We need the body of a conveyor roller for heavy stacks of boards. Nine rollers share 26,000 N, so each carries 2,890 N, spread over the middle 1,220 mm of its length.

One end takes a hub and the other a sprocket head, both welded on. The head is made for a roller 76 mm in diameter. The shoulders of the two fittings are 1,524 mm apart, and their plugs will be turned to suit the bore you choose. Inside them, bearings 1,616 mm apart run on a fixed 20 mm axle that passes right through.

The roller turns slowly, at about 40 rpm. Boards slide and drop on it, and the hall is dusty and sometimes damp. Floors are uneven, so allow for one roller taking twice its share. The yearly need is 540.

Standard welded tube does the whole job, so the body is 76 × 3 mm S235 tube, sawn square to 1,524 mm. The ends stay plain, because the fittings locate in the bore and are welded round the rim. Welded tube normally has a bead along its seam inside, which would keep the plugs out, so it must be ordered with the inner bead removed.

The wall follows from bending. Each bearing carries 1,445 N, and the moment in the middle is 1,445 N × (808 − 305) mm = 727 N·m. The tube's section modulus is 12,080 mm³, which makes 60 MPa. If a roller takes double its share, that becomes 120 MPa, about half the yield of S235.

The 70 mm bore leaves ample room round the 20 mm axle.

After the ends are welded on, the roller is electroplated with zinc, with the bearing seats plugged. Hot-dip galvanising would leave thick, uneven zinc on the sprocket's teeth too, and its heat of about 450 °C could distort the finished seats. Zinc stands up to sliding boards and damp better than paint, and it also covers the welds.

The part in build123d (millimetres):

```python
"""Stack roller."""

from build123d import *

STACK_W = 1650
STACK_T = 6
STACK_IN = STACK_W - 2 * STACK_T
STACK_D = 76
STACK_WALL = 3
STACK_HUB_L = 30
STACK_TUBE = (STACK_HUB_L + 4, STACK_IN - 80)
EX, EY, EZ = Vector(1, 0, 0), Vector(0, 1, 0), Vector(0, 0, 1)
CUT = Mode.SUBTRACT


def at(x, y, z, up=EZ, along=None):
    return Plane((x, y, z), x_dir=along or (EY if abs(up.X) > 0.9 else EX), z_dir=up).location


def boss(d, length, points=((0, 0),), way=EZ, mode=Mode.ADD):
    """A cylinder from each point along the way."""
    with Locations(*[at(*Vector(p), way) for p in points]):
        Cylinder(d / 2, length, align=(Align.CENTER, Align.CENTER, Align.MIN), mode=mode)


def holes(d, depth, points=((0, 0),), way=EZ):
    boss(d, depth, points, way, CUT)


d = STACK_D
wall = STACK_WALL
length = STACK_TUBE[1] - STACK_TUBE[0]

with BuildPart() as tube:
    boss(d, length)
    holes(d - 2 * wall, length)

result = tube.part
```
